Please draw the wheel that takes the drive from a servo's motor. Heights count from its underside, which runs just above a fixed seat.

The motor's steel pinion has 10 teeth, module 0.3, 20 degrees, profile shift +0.4, and stands 8.85 mm away, reaching from -0.6 to 1.4 mm. The stage must reduce 4.9 to 1. The wheel is fixed for good to a second steel pinion, whose 3.02 mm spigot enters from above; that pinion's teeth must begin at 1.3 mm. Another wheel sweeps over this one at 1.7 mm. The well around it is 15.8 mm across.

Torque is 22 mN m at worst, at up to 3,300 rpm, in grease. The moulded shaft centres vary by some hundredths of a millimetre, and the mesh must not bind. Yearly need: 300,000.

The ratio gives 49 teeth, and a shift of -0.4 keeps the pinion's centre distance. The wheel is then 15.1 mm across and clears its well by about 0.35 mm all round.

At a pitch radius of 7.35 mm, 22 mN m is only 3 N on a tooth, so a 1 mm face is ample. The pinion's teeth extend past it on both sides.

I turn and hob it from C360 brass, which cuts fast, runs well against steel and keeps its grip on a pressed spigot. The bore is 3.00 mm, 0.02 under the spigot.

A 6 mm hub brings the height to 1.3 mm. It lengthens the press seat by 0.3 mm and sets the upper pinion's teeth at their level, still 0.4 mm below the wheel that sweeps over it. The teeth are thinned by 0.04 mm as room for the scatter of the centres.

The part in CadQuery (millimetres):

```python
"""Wheel A."""

from math import acos, cos, pi, radians, sin, tan
import cadquery as cq

LEAD_IN = 0.2
STAGE_A = (0.3, 10, 49, 0.4)
PRESSURE_ANGLE = 20
WHEEL_THINNING = 0.04


def wheel_of(stage):
    return stage[0], stage[2], -stage[3]


def tip_radius(module, teeth, shift):
    return module * (teeth / 2 + shift + 1)


A_FACE = 1
A_HUB_D = 6
A_HUB = 1.3
A_SPIGOT_D = 3
BREAK = 0.15


def polar(radius, angle):
    return radius * cos(angle), radius * sin(angle)


def gear_outline(module, teeth, shift, thinning):
    """Involute teeth, the first one on +x."""
    pitch, pressure = module * teeth / 2, radians(PRESSURE_ANGLE)
    base, root, tip = pitch * cos(pressure), pitch + module * (shift - 1.25), tip_radius(module, teeth, shift)
    foot, thick = max(root, base), module * (pi / 2 + 2 * shift * tan(pressure)) - thinning
    flank = [(r, thick / (2 * pitch) + tan(pressure) - pressure - tan(acos(base / r)) + acos(base / r)) for r in (foot, (foot + tip) / 2, tip)]
    step, heel, middle, land = 2 * pi / teeth, flank[0][1], flank[1][1], flank[2][1]
    mid = flank[1][0]

    outline = cq.Workplane("XY").moveTo(*polar(root, -heel))
    for i in range(teeth):
        a = i * step
        if foot > root:
            outline = outline.lineTo(*polar(foot, a - heel))
        outline = (
            outline
            .threePointArc(polar(mid, a - middle), polar(tip, a - land))
            .threePointArc(polar(tip, a), polar(tip, a + land))
            .threePointArc(polar(mid, a + middle), polar(foot, a + heel))
        )
        if foot > root:
            outline = outline.lineTo(*polar(root, a + heel))
        outline = outline.threePointArc(polar(root, a + step / 2), polar(root, a + step - heel))
    return outline.close()


hub = cq.Workplane("XY").circle(A_HUB_D / 2).extrude(A_HUB).faces(">Z").edges().chamfer(LEAD_IN)

gear = (
    gear_outline(*wheel_of(STAGE_A), WHEEL_THINNING)
    .extrude(A_FACE)
    .union(hub)
    .cut(cq.Workplane("XY").circle(A_SPIGOT_D / 2).extrude(A_HUB))
)

result = gear.faces(">Z").edges(cq.selectors.RadiusNthSelector(0)).chamfer(BREAK)
```
